- The uppermost deck of a classroom robot car carries a 160 g laser scanner, which must stay located: the map depends on it.
- All positions from the deck's middle, x right, y forward, in mm.
- Four M3 posts below at (±42, ±42); their screws come from above, heads 5.6 across.
- Four scanner posts above at (±20, 42) and (±28, -28), on feet 8 across with a 0.3 chamfer round the underside. M2.5 screws come from below through 8 mm washers, each pulling up to 400 N.
- Tutors fix small sensors around the scanner and want to choose the place.
- Room: up to 110 x 110.
- Dry rooms, 10 to 35 °C. 500 a year, cheap to replace.

Laser-cut acrylic, 3 mm thick, suits a flat plate that must be cheap to replace. The square is 94 mm with 6 mm corners, which leaves at least 2.9 mm of material outside the post holes.

The scanner's holes are round and only 2.7 mm for M2.5, so they locate it. The deck's own posts get 3.4 mm holes, since nothing depends on their exact place. Between foot and washer each screw squeezes about 37 mm², so 400 N gives 11 MPa. A bare M2.5 head would press much harder.

For the tutors' sensors there are slots, so a screw can sit anywhere along them. Those along the front and rear edges are 4 wide and take M3; the diagonal ones are 3 wide and take M2.5. The front edge slots start 25 mm from the centre line, 1 mm clear of the scanner's feet. The rear diagonal ones start 45.5 mm out for the same reason.

All four diagonal slots end 54.5 mm out. Ending at 56.5 mm, they would leave only 1.2 mm of acrylic before the post holes, and an M2.5 head, 5 mm across, at that end would overlap the post screw's head by 0.9 mm. Ending at 54.5 mm leaves 3.2 mm and parts the heads by 1.1 mm.

The model, in build123d:

```python
"""Top deck."""

from build123d import *

CLEAR = {2: 2.4, 2.5: 2.9, 3: 3.4, 4: 4.5}  # ISO 273 clearance holes, medium


def mirrored(*points):
    """Each point in all four quarters."""
    return [(sx * x, sy * y) for x, y in points for sx, sy in ((1, 1), (-1, 1), (-1, -1), (1, -1))]


DECK_T = 3
TOP_W, TOP_CORNER = 94, 6
UPPER_POSTS = mirrored((42, 42))
EDGE_SLOT_W, EDGE_SLOT_Y, EDGE_SLOT_END = 4, 42, 32
CORNER_SLOT_W, CORNER_SLOT_END = 3, 54.5  # a screw's head at this end clears the post screw's
REAR_EDGE_SLOT_START = 12
FRONT_EDGE_SLOT_START, FRONT_CORNER_SLOT_START, REAR_CORNER_SLOT_START = 25, 34.5, 45.5  # clear of the scanner's feet
SCANNER_HOLE = 2.7  # ISO 273 close fit for M2.5: four round holes locate the scanner
SCANNER_EAR = (28, -28)
SCANNER_POSTS = [(20, 42), (-20, 42), (-SCANNER_EAR[0], SCANNER_EAR[1]), SCANNER_EAR]  # RPLIDAR A1 pattern, M2.5

with BuildPart() as deck:
    with BuildSketch():
        RectangleRounded(TOP_W, TOP_W, TOP_CORNER)
        with Locations(*UPPER_POSTS):
            Circle(CLEAR[3] / 2, mode=Mode.SUBTRACT)
        with Locations(*SCANNER_POSTS):
            Circle(SCANNER_HOLE / 2, mode=Mode.SUBTRACT)
        for y, start in ((EDGE_SLOT_Y, FRONT_EDGE_SLOT_START), (-EDGE_SLOT_Y, REAR_EDGE_SLOT_START)):
            with Locations(*[(side * (start + EDGE_SLOT_END) / 2, y) for side in (-1, 1)]):
                SlotOverall(EDGE_SLOT_END - start, EDGE_SLOT_W, mode=Mode.SUBTRACT)
        for angle, start in ((45, FRONT_CORNER_SLOT_START), (225, REAR_CORNER_SLOT_START)):
            with PolarLocations((start + CORNER_SLOT_END) / 2, 2, angle, 180):
                SlotOverall(CORNER_SLOT_END - start, CORNER_SLOT_W, mode=Mode.SUBTRACT)
    extrude(amount=DECK_T)

result = deck.part
```
